- Ballast for a desktop camera stand; it also anchors the stand's column.
- Mass: at least 0.5 kg.
- It sits inside a hollow plastic foot. Datum: the foot's seat, 9 mm above the desk, with the column's axis as centre.
- Room: 126 mm across at the seat, and nothing may touch the desk.
- Column: an M8 stud comes down through the seat and reaches 8.5 mm below it.
- Foot: three bosses on a 50 mm circle take 3 mm countersunk screws from below.
- The boom and camera load the column with about 0.4 N m, and pupils will knock it.
- Classroom air and damp cleaning cloths. 2,000 a year.

Steel packs the mass into a flat space. A disc of 110 x 8 mm weighs π × 55² × 8 × 7.85 × 10⁻⁶ = 0.6 kg. It fits the 126 mm room and stays 1 mm off the desk.

The disc is also the column's nut. An M8 thread through its centre takes the stud over nearly the full 8 mm, so the knocks go into steel and the plastic foot is only clamped between. The stud's tip stands out 0.5 mm, inside the 1 mm gap.

Three 3.2 mm holes on the 50 mm circle hold the disc to the foot. Their countersinks are 8 mm wide, more than the 6 mm heads need, so the heads sink 1 mm below the face and cannot scratch the desk.

Mild steel S235 is laser-cut to the outline, then drilled, countersunk and tapped. Zinc plating keeps off rust from damp cloths.

The model, in CadQuery:

```python
"""Weight. Screwed into the foot, it is also the column's nut.

z = 0 is the underside, where the countersinks open; the foot's seat is at z = 8.
"""

import cadquery as cq

M3_HOLE = 3.2
WEIGHT_D = 110
WEIGHT_T = 8
WEIGHT_PCD = 50
WEIGHT_SINK_D = 8
FOOT_THREAD = 8

weight = (
    cq.Workplane("XY")
    .circle(WEIGHT_D / 2)
    .circle(FOOT_THREAD / 2)
    .extrude(WEIGHT_T)
    .faces("<Z")
    .workplane(origin=(0, 0, 0))
    .polarArray(WEIGHT_PCD / 2, 0, 360, 3)
    .cskHole(M3_HOLE, WEIGHT_SINK_D, 90)
)

result = weight
```
